A hollow microwave probe hangs from a brass yoke and is cooled by water. The water must reach the probe's closed lower end before it turns back. Design the inner pipe that takes it there. Depths count down from the yoke's underside.

- Yoke: a socket 12.1 mm across and 4 deep in its underside, fed by a bore of 9. The return leaves through a second hole beside it.
- Probe: a copper tube of bore 40 round the pipe, closed by a solid copper plug whose top is at 626. The plug's end takes the most heat.
- The pipe is held only at the yoke, and the probe is closed for good afterwards.
- Water at 4 bar and 20 °C, with an inhibitor for copper.
- Ten a year.

Water goes down inside this pipe and comes back round it, so one plain tube makes the whole circuit.

It is 622 mm long: 4 in the yoke's socket and 618 below. That ends it 8 above the plug, so fresh water strikes the hottest part first. The gap does not choke it. Round the pipe's 10 bore it opens π × 10 × 8 = 251 mm², against 79 mm² inside the pipe.

The outside of 12 leaves 0.05 all round in the socket, a gap that brazing filler can fill by itself. A wall of 1 keeps the bore at 10, a little wider than the 9 that feeds it. Pressure is nearly the same on both sides, so the wall has little to carry.

Copper brazes well to the brass yoke and matches the probe round it. The part is stock tube sawn to length, with no other machining.

CAD program (build123d, mm):

```python
"""Probe quill. z = 0 is its lower end, 618 below the yoke's underside, and z points up."""

from build123d import *

GUIDE_H = 130
GUIDE_Z = 2333
GUIDE_TOP = GUIDE_Z + GUIDE_H / 2
PROBE_TIP = 1740
PROBE_QUILL_D = 12


def outline(points, plane=Plane.XY, radius=0):
    with BuildSketch(plane, mode=Mode.PRIVATE) as sketch:
        with BuildLine():
            Polyline(*points, close=True)
        make_face()
        if radius:
            fillet(sketch.vertices(), radius)
    return sketch.sketch


def turned(*profile, place=Location(), mode=Mode.ADD):
    """Revolves (r, z) points about the z of a place."""
    plane = Plane(place)
    section = outline(profile, Plane(origin=plane.origin, x_dir=plane.x_dir, z_dir=-plane.y_dir))
    revolve(section, Axis(plane.origin, plane.z_dir), mode=mode)


def ring(r0, r1, z0, z1, mode=Mode.ADD):
    turned((r0, z0), (r1, z0), (r1, z1), (r0, z1), mode=mode)


with BuildPart() as quill:
    ring(PROBE_QUILL_D / 2 - 1, PROBE_QUILL_D / 2, 0, GUIDE_TOP + 4 - PROBE_TIP - 40)

result = quill.part
```
